A bench furnace stands on a rear column, which is bolted to the thin rear wall of a sheet-steel control base. Inside the base, a brace must take the bolts' pull and lead it into the floor.

Datum: the floor's upper face, the wall's inner face, the middle of the width.

- Wall and floor are 1.5 mm thick, with an inside bend radius of 1.5 mm between them.
- Four M6 bolts pass through the wall at x ±38, heights 26.5 and 146.5 mm. They are tightened from the front.
- Cables pass through a 76 x 36 mm slot in the wall, centred at height 91.5 mm.
- A steel bar, 30 mm deep, runs from side to side along the wall with its underside at 162.5 mm.
- A chassis plate leaves a bay 132 mm wide and 96.5 mm deep.
- Load: 70 N in any direction on the column, 1,011.5 mm up; the furnace's weight adds to it. The whole product weighs 35 kg, and the furnace's axis is 128.5 mm in front of the wall.
- Dry indoor use; 150 a year.

A rearward push gives 70 x 985 / 120 = 575 N at the upper pair of bolts, less what the weight takes off. A forward push is worse, as the weight helps it: 70 x 865 / 120 = 505 N at the lower pair, and 343 x 128.5 / 120 = 367 N more if all 35 kg hung on the furnace's axis. That is at most 872 N, or 436 N a bolt. The 1.5 mm wall can't take that alone, so I back it with a channel folded from 3 mm S235. Laser cutting and two bends need no tooling at 150 a year.

**Thickness.** A bolt sits 19 mm from the nearer cheek. On a strip 40 mm wide that is 436 x 19 / (40 x 3² / 6) = 138 MPa. Half the thickness would see 552 MPa, above the steel's 235.

**Cheeks.** They run 90 mm forward along the floor, where the moment is greatest, and taper to 22 mm at the top. The channel is open to the front, so a key reaches all four bolts. At 120 mm wide it has 6 mm of room on each side in the bay.

**Ends.** The top meets the bar at 162.5 mm, so thrust also goes to the base's sides. The cheeks are welded to the floor, and the top to the bar. A notch 10 mm deep and 3 mm high clears the bend between wall and floor. The cable slot repeats the wall's.

The model, in CadQuery:

```python
"""Column brace. Takes the column's bolts, and leads its moment into the floor and the brace bar"""

import cadquery as cq

SHEET = 1.5  # thickness of the base's wall and floor
CLEAR = {3: 3.4, 4: 4.5, 5: 5.5, 6: 6.6}
GROMMET_ROOM = (76, 36)
FOOT_H = 12
FLOOR = FOOT_H + SHEET
BRACE_T, BRACE_W, BRACE_DEEP, BRACE_TOP = 3, 120, 90, 176
BRACE_TOE = 20
BRACE_TIP = 22
BRACE_NOTCH = (10, 3)
COLUMN_BOLTS = [(x, z) for x in (-38, 38) for z in (40, 160)]
BASE_WAY_Z = 105

high = BRACE_TOP - FLOOR

# the folded sheet: a channel, open to the front
inside = (
    cq.Workplane("XY", origin=(0, -BRACE_DEEP, 0))
    .box(BRACE_W - 2 * BRACE_T, BRACE_DEEP - BRACE_T, high, centered=(True, False, False))
    .edges("|Z and >Y")
    .fillet(BRACE_T)
)
brace = (
    cq.Workplane("XY", origin=(0, -BRACE_DEEP, 0))
    .box(BRACE_W, BRACE_DEEP, high, centered=(True, False, False))
    .edges("|Z and >Y")
    .fillet(2 * BRACE_T)
    .cut(inside)
)

# the slanted front of both cheeks
slant = (
    cq.Workplane("YZ")
    .polyline([(-BRACE_DEEP, BRACE_TOE), (-BRACE_TIP, high), (-BRACE_DEEP, high)])
    .close()
    .extrude(BRACE_W, both=True)
)

# the notch along the foot of the back
notch = cq.Workplane("XY", origin=(0, -BRACE_NOTCH[0], 0)).box(
    BRACE_W, *BRACE_NOTCH, centered=(True, False, False)
)

bolts = (
    cq.Workplane("XZ")
    .pushPoints([(u, z - FLOOR) for u, z in COLUMN_BOLTS])
    .circle(CLEAR[6] / 2)
    .extrude(4, both=True)
)
cable_way = (
    cq.Workplane("XZ")
    .center(0, BASE_WAY_Z - FLOOR)
    .slot2D(*GROMMET_ROOM)
    .extrude(4, both=True)
)

result = brace.cut(slant).cut(notch).cut(bolts).cut(cable_way)
```
